Design a mount for a servo driver inside a battery robot. Floor space on its steel deck is short, so the driver stands on edge with its plugs upward.

Driver: a cooling plate 118 × 72, with two M4 screw holes 108 apart on its middle line; mass 0.3 kg; about 15 W of loss, which must flow into the deck. A 0.5 thermal pad lies behind it. The screws are driven from the driver's side, and the back can't be reached once the mount is in place.

Deck: 8 thick, can be tapped. Take no more than 130 along the driver and 28 behind its cooling plate. Height limit: 100.

Surroundings: closed shell, dry, vibration from driving.

Quantity: 600 a year.

Heat decides the material. From the driver's middle to the foot's screws is about 61 mm through a section of 124 × 3 mm. In 5052 aluminium 15 W drops about 18 K over that path; in mild steel it would be near 50 K. So the stand is 3 mm 5052, laser-cut and bent once.

The upright is 124 mm long and 84 mm high and backs the whole cooling plate. The driver's middle sits 46 mm up, so its lower edge is 10 mm above the deck, clear of the outer bend radius that ends at 6 mm.

The foot points away from the driver, with two 5.5 mm holes 80 mm apart for M5 screws, open to a driver from above.

Two 5.4 mm holes in the upright take self-clinching M4 nuts, so the servo driver can be changed from its own side.

The part in build123d (millimetres):

```python
"""Driver stand."""

from build123d import *

SIDES = (-1, 1)  # left, right
ON = (Align.CENTER, Align.CENTER, Align.MIN)
CLEAR = {3: 3.4, 4: 4.5, 5: 5.5, 6: 6.6, 8: 9, 10: 11, 12: 13.5}  # ISO 273 clearance holes
CLINCH_HOLE = {4: 5.4, 5: 6.4}
FOOT_OUT = 24
FOOT_LINE = 15
DRIVER_SCREW_X = 54
STAND_L, STAND_H, STAND_T, STAND_SCREW_X, DRIVER_Z = 124, 84, 3, 40, 46


def bent(points, t):
    """The section of a sheet t thick whose middle runs through points; the inside radius of each bend is t."""
    with BuildSketch(mode=Mode.PRIVATE) as sheet:
        with BuildLine() as middle:
            FilletPolyline(*points, radius=1.5 * t)
        trace(middle.line, line_width=t)
    return sheet.sketch


def facing(at, way, x=None):
    """A place whose z points along way."""
    return Plane(origin=at, x_dir=x, z_dir=way).location


def rod(d, z0, z1, places=((0, 0),)):
    """Cylinders along z."""
    with BuildPart(mode=Mode.PRIVATE) as body:
        with Locations(*[(x, y, min(z0, z1)) for x, y in places]):
            Cylinder(d / 2, abs(z1 - z0), align=ON)
    return body.part


def angle(length, high, t):
    """An upright along x with its middle at y = 0, and a foot toward +y."""
    with BuildPart(mode=Mode.PRIVATE) as bracket:
        with BuildSketch(Plane.YZ):
            add(bent([(FOOT_OUT, t / 2), (0, t / 2), (0, high)], t))
        extrude(amount=length / 2, both=True)
    return bracket.part


with BuildPart() as stand:
    add(angle(STAND_L, STAND_H, STAND_T))
    add(rod(CLEAR[5], 0, STAND_T, [(k * STAND_SCREW_X, FOOT_LINE) for k in SIDES]), mode=Mode.SUBTRACT)
    with Locations(*[facing((k * DRIVER_SCREW_X, STAND_T / 2, DRIVER_Z), (0, 1, 0)) for k in SIDES]):
        Hole(CLINCH_HOLE[4] / 2, STAND_T)

result = stand.part
```
